Last wheel of the gear train that rolls a robot's forearm. It sits on the forearm's iron tube, which has a 72 mm bore, and turns up to 300 degrees each way in oil.

Take the rear face of the tube's bearing as datum, measuring backward. The wheel passes the clamp force from an M110 nut, whose face is at 43 mm, to the bearing's inner ring, 130 mm in bore. The tube's seat is 120.08 mm in diameter, with a 14 × 9 × 36 mm key sunk 5.5 mm. The pinion has 17 teeth of module 3, 20 degrees, from 3 to 43 mm, at 163.5 mm centres, and the ratio must be 92:17. The case leaves 288 mm across.

Torque is 1,180 N m steady and 3,000 at peak, both ways. The wheel must come off again for a bearing change. 250 a year.

Ninety-two teeth of module 3 give 282 mm over the tips, which clears the case by 3 mm. At peak the teeth carry 3,000 / 0.138 = 21.7 kN, so I make them 36 mm wide in 16MnCr5, hobbed and case-hardened. They lie within the pinion's 40 mm. Each tooth is thinned by 0.075 mm, for distortion in hardening.

The torque reverses, and a key alone would work loose. The bore is ground to 120 mm and shrunk on: 0.08 mm of interference presses with about 35 MPa, and over the 36 mm under the teeth 35 × 0.12 × π × 120 × 36 × 60 gives some 3,400 N m. The key backs it up.

Low hubs, 150 mm across toward the nut and 146 mm toward the bearing, pass the clamp force and keep the toothed disc off both. Three M12 threads on a 190 mm circle take a puller.

The model, in CadQuery:

```python
"""Tube gear. z runs forward along the tube: the bearing's rear face is at z = -262, and the nut's face at z = -305."""

import math
import cadquery as cq

DRILL_POINT = 118
EDGE = 0.3  # chamfer on the outside corners

# Involute spur teeth of 20 degrees, from z0 to z1; one tooth points along x
MODULE, COUNT = 3, 92
Z0, Z1 = -303, -267
FINE = 0.075  # mm off each tooth of a mesh that has no reducer behind it
PITCH_R = MODULE * COUNT / 2
TIP_D = MODULE * (COUNT + 2)

TUBE_NUT_X, NUT_FACE_D = -305, 150
BEARING_X, SHOULDER_D = -262, 146

# A parallel key, DIN 6885 A, on the +x side of the bore
BORE = 120
KEY_WIDTH, KEY_HEIGHT, KEY_SUNK, KEY_Z = 14, 9, 5.5, -283
KEY_TOP = BORE / 2 - KEY_SUNK + KEY_HEIGHT + 0.3  # the floor of the hub's keyway, from the axis

# Puller threads, M12
PULLER_CIRCLE, PULLER_COUNT = 190, 3
THREAD, THREAD_LENGTH = 12, 20
DRILL, DRILL_DEPTH = 10.3, 23.5


def polar(radius, angle):
    return radius * math.cos(math.radians(angle)), radius * math.sin(math.radians(angle))


def toothed():
    """The gear's outline, with the teeth running a little past their tips."""
    base, root, past = PITCH_R * math.cos(math.radians(20)), PITCH_R - 1.25 * MODULE, TIP_D / 2 + 0.1 * MODULE

    def involute(r):
        return math.sqrt((r / base) ** 2 - 1) - math.acos(base / r)

    def half(r):
        return math.degrees((math.pi / 2 - FINE / MODULE) / COUNT + involute(PITCH_R) - involute(r))

    radii = [root + (past - root) * (k / 5) ** 1.5 for k in range(6)]
    outline = cq.Workplane("XY", origin=(0, 0, Z0)).moveTo(*polar(root, -half(root)))
    for k in range(COUNT):
        here, following = 360 * k / COUNT, 360 * (k + 1) / COUNT
        rising = [polar(r, here - half(r)) for r in radii]
        falling = [polar(r, here + half(r)) for r in radii[::-1]]
        outline = (
            outline.spline(rising[1:], includeCurrent=True)
            .lineTo(*falling[0])
            .spline(falling[1:], includeCurrent=True)
            .threePointArc(polar(root, (here + following) / 2), polar(root, following - half(root)))
        )
    return outline.close()


nut_face = (
    cq.Workplane("XY", origin=(0, 0, TUBE_NUT_X))
    .circle(NUT_FACE_D / 2)
    .extrude(Z0 - TUBE_NUT_X)
    .faces("<Z")
    .edges()
    .chamfer(EDGE)
)
shoulder = (
    cq.Workplane("XY", origin=(0, 0, Z1))
    .circle(SHOULDER_D / 2)
    .extrude(BEARING_X - Z1)
    .faces(">Z")
    .edges()
    .chamfer(EDGE)
)
bore = cq.Workplane("XY", origin=(0, 0, TUBE_NUT_X - 1)).circle(BORE / 2).extrude(BEARING_X - TUBE_NUT_X + 2)

wheel = (
    cq.Workplane("XY", origin=(0, 0, Z0))
    .circle(TIP_D / 2)
    .extrude(Z1 - Z0)
    .edges("%CIRCLE")
    .chamfer(EDGE)
    .intersect(toothed().extrude(Z1 - Z0))
    .union(nut_face)
    .union(shoulder)
    .cut(bore)
    .edges(cq.selectors.RadiusNthSelector(0))
    .chamfer(EDGE)
)

# Drilled, then tapped
puller_hole = (
    cq.Workplane("XZ")
    .polyline([
        (0, 0),
        (THREAD / 2, 0),
        (THREAD / 2, THREAD_LENGTH),
        (DRILL / 2, THREAD_LENGTH),
        (DRILL / 2, DRILL_DEPTH),
        (0, DRILL_DEPTH + DRILL / 2 / math.tan(math.radians(DRILL_POINT / 2))),
    ])
    .close()
    .revolve(360, (0, 0, 0), (0, 1, 0))
    .val()
)
puller_holes = (
    cq.Workplane("XY", origin=(0, 0, Z0))
    .polarArray(PULLER_CIRCLE / 2, 60, 360, PULLER_COUNT)
    .eachpoint(lambda spot: puller_hole.moved(spot), True)
)

keyway = cq.Workplane("XY", origin=(0, 0, KEY_Z)).box(KEY_TOP, KEY_WIDTH, 80, centered=(False, True, True))

result = wheel.cut(puller_holes).cut(keyway)
```
